- Keeps a screw from crushing the frame tubes of a small camera dolly.
- The tubes are flat, 20 mm high outside, with 2 mm walls. Plates and brackets are clamped against their outer faces.
- An M4 screw passes straight through both walls. It is tightened to 2 N m and pulls with about 2.5 kN.
- One wall has a 4.5 mm hole. The other has an 8.5 mm hole, through which this part is dropped in during assembly.
- Whatever is clamped on the side of the larger hole must bear on this part.
- Indoors, hidden in the tube.
- 3,900 a year.

The sleeve stands on the inside of the far wall and ends level with the outside of the near one: 20 - 2 = 18 mm long. The screw's pull then runs through plate, sleeve and a single wall, and the tube isn't squeezed.

An 8 mm outside drops easily through the 8.5 mm hole, and a 4.5 mm bore clears the screw. That leaves 34 mm² of metal, so 2.5 kN makes 73 MPa, about a quarter of what 6061-T6 stands before it yields.

With nothing to shape but a length and a bore, it is drilled and parted from aluminium bar, then tumbled to take off the burrs. Length is the one size to watch: a short sleeve lets the wall bend before it bears.

The model, in OpenSCAD:

```openscad
// Beam sleeve. Stands inside the beam or the stem, so that a screw clamps through solid metal.

$fn = 96;

TUBE_H = 20;
TUBE_WALL = 2;
CRUSH_D = 8;
CRUSH_L = TUBE_H - TUBE_WALL;
outside = CRUSH_D;
bore = 4.5;
length = CRUSH_L;
eps = 0.01;

difference() {
    cylinder(h = length, d = outside);
    translate([0, 0, -eps])
        cylinder(h = length + 2 * eps, d = bore);
}
```
